A hand-wound cable reel has two side plates, 4.76 mm thick and 188 mm apart inside. Low down, between the drum and the feet, they need a spacer on either side that also ties them together. That is 200 a year.

The holes in the plates are countersunk from outside for M4 x 12 screws, and lie 190 mm from the drum's axis. The drum's flanges turn between the plates with a radius of 182 mm, and must not touch the spacer.

The loaded reel weighs 15 kg. If it is dropped on its side, allow for twice that weight, 294 N, along one spacer, pushing or pulling. It gets rained on and is carried in a van with wet gear.

The flange leaves 7.9 mm round the spacer's axis. A round bar of 10 mm clears it by 2.9 mm and still has 3 mm of metal round an M4 thread.

The screws reach 7.2 mm past the plates, so I tap each end 10 mm deep. The bar itself barely notices the load: 294 N on the M4 thread's 8.8 mm² is 33 MPa in the screw, and far less in the rod.

So it is plain 6061 bar, sawn to 188 mm, tapped at both ends in a jig and anodised. The sawn length sets the plates' distance, so it is the one size to watch. A tube with a long bolt through it would need a nut outside the plate, where the countersunk head now lies flush.

The model, in OpenSCAD:

```openscad
// Tie rod.

$fn = 96;

PITCH = 0.7;  // M4
REEL_INSIDE = 188;
ROD_D = 10;

length = REEL_INSIDE;

// A blind thread, with two pitches of tap drill and the drill's point under it.
module tapped(size, depth) {
    core = (size - PITCH) / 2;
    end = depth + 2 * PITCH;
    rotate_extrude()
        polygon([
            [0, 1],
            [size / 2, 1],
            [size / 2, -depth],
            [core, -depth],
            [core, -end],
            [0, -end - 0.6 * core]
        ]);
}

difference() {
    translate([0, 0, -length])
        cylinder(d = ROD_D, h = length);
    tapped(4, 10);
    translate([0, 0, -length])
        rotate([180, 0, 0])
            tapped(4, 10);
}
```
